Needed: 5,000 upper decks a year for a racing quadcopter used outdoors. The deck carries the battery on top and closes the body. From the middle of the four motors, x sideways and y toward the tail, it rests on 6 mm posts with M3 threads at (±15.5, −69), (±10.1, ±35.2) and (±9.6, 86).

Two upright camera plates, 2.5 mm thick, end in 3 mm long tabs at x = ±10.85, y = −65.5 and −41.5. The tabs rise up to 1.3 mm above the deck's underside and must be held there. In front of y = −77.6 the camera plates rise about 2 mm past the deck's underside, so the deck must end behind that.

Propellers of 63.5 mm radius turn near deck level about (±86.5, ±71.9). The payload can press down with 51 N. A 20 mm strap passes round the deck at y = 0, the battery lead drops through behind it, and an antenna socket needs an 8 mm hole near the tail.

The propellers limit the width and the payload sets the stiffness. In 2.5 mm sheet, 51 N spread over the 70 mm between the middle posts gives under 40 MPa beside the windows. The nose, the widest place, clears the discs by 3.4 mm.

The plate is routed from both sides. Phenolic laminate proves the fits; carbon-epoxy is needed for flight.

The camera tabs enter blind pockets 1.5 mm deep, which leave 1 mm of plate above them and an unbroken top face. The pockets are 2.7 mm wide, with a 0.6 mm lead-in to catch a plate that leans.

Countersinks stop at 5.6 mm under 6 mm heads. The heads stand 0.4 mm proud, but this keeps about 0.45 mm of land beside the edge chamfer at the slim tail ears. That land is the plate's weak spot.

Triangular windows lighten the spine, and a long one behind the strap passes the battery lead.

The model, in FreeCAD:

```python
"""Top plate."""

import math

import FreeCAD as App
import Part
from FreeCAD import Vector

PLATE_T = 2.5
EDGE_BREAK = 0.4
NOSE_POST = (15.5, -69)
TAIL_POST = (9.6, 86)
ARM_POST = (10.1, 35.2)
M3_HOLE = 3.2
SINK_ANGLE = 90
SEAT_D = 5.6  # the countersinks stop short of the head's rim, which leaves a land between them and the plates' edges
CAMERA_GAP = 19.2  # standard 19 mm micro camera
CHEEK_X = (CAMERA_GAP + PLATE_T) / 2
FRONT_TAB_Y = -65.5
REAR_TAB_Y = -41.5
POCKET_L, POCKET_W, POCKET_DEPTH = 5.6, PLATE_T + 0.2, 1.5
POCKET_LEAD_IN = 0.6  # on the pockets' mouths, to catch the tabs of a camera plate that leans
NOSE_TIP_Y = -77.4
SPINE_X = 13.6
TOP_NOSE = [(9.3, -68.5, 8), (9.3, NOSE_TIP_Y, 0.6), (12.2, NOSE_TIP_Y, 1), (19.3, -74, 9), (19.9, -64.7, 2.5), (15.4, -60.3, 2),
            (15.4, -40.3, 2), (16.7, -38.2, 2), (15.7, -30.3, 2), (SPINE_X, -28.3, 2)]
TOP_WAIST = [(SPINE_X, -6, 3), (14.2, -4, 3), (14.2, 4, 3), (SPINE_X, 6, 3), (SPINE_X, 28.8, 2), (15.5, 31, 2), (16.6, 39, 2), (12.7, 44.2, 2)]
TOP_TAIL = [(10, 68.3, 4), (15.4, 77.2, 3), (12.4, 90.3, 1.2), (6.9, 93, 0.8), (5.7, 84.6, 2), (0, 81.4, 2)]
LATTICE = [[(1.5, 1.5, 1), (10.2, 1.5, 1), (1.5, 11.7, 1)],
           [(9.2, 7.4, 1), (9.2, 23.3, 1), (2.9, 14.8, 1)],
           [(1.5, 18, 1), (9.2, 28.4, 1), (1.5, 35, 1)]]
DECK_WINDOW = [(5.5, -56, 1.2), (8.1, -59.3, 1.5), (6.5, -68, 1), (2.7, -65, 1.2), (1.7, -60.8, 1.2)]
DECK_SLOT = [(0, -38.8, 3), (7.6, -41.4, 1.2), (7.6, -43.9, 1.2)]
LEAD_WINDOW = [(0, 38.5, 2), (6.2, 42.2, 1.5), (4.3, 64.3, 2), (0, 66.1, 3)]
GILL_X, GILL_Y, GILL_PITCH, GILL_COUNT = 11.1, -53.3, 6, 3
GILL_L, GILL_W, GILL_ANGLE = 3.6, 2.2, -25
ANTENNA_Y, ANTENNA_D = 74.1, 8
ANTENNA_SLOT_X, ANTENNA_SLOT_L, ANTENNA_SLOT_W = 6, 3.6, 1.9


def both_sides(points):
    return [(side * x, y) for x, y in points for side in (1, -1)]


def four_corners(x, y):
    return both_sides([(x, y), (x, -y)])


def mirrored(corners):
    return [(-x, y, r) for x, y, r in reversed(corners)]


def symmetric(half):
    """The whole outline from its +x half."""
    return half + [c for c in mirrored(half) if c[0]]


def pairs(windows):
    return [w for window in windows for w in (window, mirrored(window))]


def profile(corners):
    """The face of the polygon through the corners, each rounded to its radius."""
    points = [Vector(x, y, 0) for x, y, r in corners]
    arcs = []
    for i, (x, y, r) in enumerate(corners):
        p = points[i]
        u = (points[i - 1] - p).normalize()
        v = (points[(i + 1) % len(points)] - p).normalize()
        half_angle = u.getAngle(v) / 2
        setback = r / math.tan(half_angle)
        middle = p + (u + v).normalize() * (r / math.sin(half_angle) - r)
        arcs.append((p + u * setback, middle, p + v * setback))
    edges = []
    for i, (start, middle, end) in enumerate(arcs):
        edges.append(Part.LineSegment(arcs[i - 1][2], start).toShape())
        edges.append(Part.Arc(start, middle, end).toShape())
    return Part.Face(Part.Wire(edges))


def slot(length, width, x, y, angle):
    """The face of a round-ended slot centred on (x, y)."""
    h, r = (length - width) / 2, width / 2
    a, b, c, d = Vector(-h, -r, 0), Vector(h, -r, 0), Vector(h, r, 0), Vector(-h, r, 0)
    face = Part.Face(Part.Wire([
        Part.LineSegment(a, b).toShape(),
        Part.Arc(b, Vector(h + r, 0, 0), c).toShape(),
        Part.LineSegment(c, d).toShape(),
        Part.Arc(d, Vector(-h - r, 0, 0), a).toShape(),
    ]))
    face.Placement = App.Placement(Vector(x, y, 0), App.Rotation(Vector(0, 0, 1), angle))
    return face


def both_rims(plate):
    return [e for e in plate.Edges if abs(e.CenterOfMass.z - PLATE_T / 2) > PLATE_T / 4]


def on_pocket_mouth(edge):
    c = edge.CenterOfMass
    return abs(c.z) < 1e-4 and any(
        abs(c.x - x) < POCKET_W / 2 + 0.01 and abs(c.y - y) < POCKET_L / 2 + 0.01 for x, y in TOP_POCKETS)


NOSE_POSTS, TAIL_POSTS = both_sides([NOSE_POST]), both_sides([TAIL_POST])
ARM_POSTS = four_corners(*ARM_POST)
ALL_POSTS = NOSE_POSTS + TAIL_POSTS + ARM_POSTS
TOP_POCKETS = both_sides([(CHEEK_X, FRONT_TAB_Y), (CHEEK_X, REAR_TAB_Y)])
FRONT_LATTICE = [[(x, -y, r) for x, y, r in window] for window in LATTICE]

through = Vector(0, 0, PLATE_T)
plate = profile(symmetric(TOP_NOSE + TOP_WAIST + TOP_TAIL)).extrude(through)
plate = plate.makeChamfer(EDGE_BREAK, both_rims(plate))

windows = pairs(LATTICE + FRONT_LATTICE + [DECK_WINDOW]) + [symmetric(DECK_SLOT), symmetric(LEAD_WINDOW)]
plate = plate.cut([profile(w).extrude(through) for w in windows])

slots = []
for side in (1, -1):
    for i in range(GILL_COUNT):
        y = GILL_Y + (i - (GILL_COUNT - 1) / 2) * GILL_PITCH
        slots.append(slot(GILL_L, GILL_W, side * GILL_X, y, side * GILL_ANGLE))
    slots.append(slot(ANTENNA_SLOT_L, ANTENNA_SLOT_W, side * ANTENNA_SLOT_X, ANTENNA_Y, 90))
antenna_hole = Part.makeCylinder(ANTENNA_D / 2, PLATE_T, Vector(0, ANTENNA_Y, 0))
plate = plate.cut([s.extrude(through) for s in slots] + [antenna_hole])

# blind pockets for the camera plates' tabs
plate = plate.cut([slot(POCKET_L, POCKET_W, x, y, 90).extrude(Vector(0, 0, POCKET_DEPTH)) for x, y in TOP_POCKETS])
plate = plate.makeChamfer(POCKET_LEAD_IN, [e for e in plate.Edges if on_pocket_mouth(e)])

sink_depth = (SEAT_D - M3_HOLE) / 2 / math.tan(math.radians(SINK_ANGLE / 2))
plate = plate.cut([Part.makeCylinder(M3_HOLE / 2, PLATE_T, Vector(x, y, 0)) for x, y in ALL_POSTS])
plate = plate.cut([Part.makeCone(M3_HOLE / 2, SEAT_D / 2, sink_depth, Vector(x, y, PLATE_T - sink_depth))
                   for x, y in ALL_POSTS])

result = plate
Part.show(result)
```
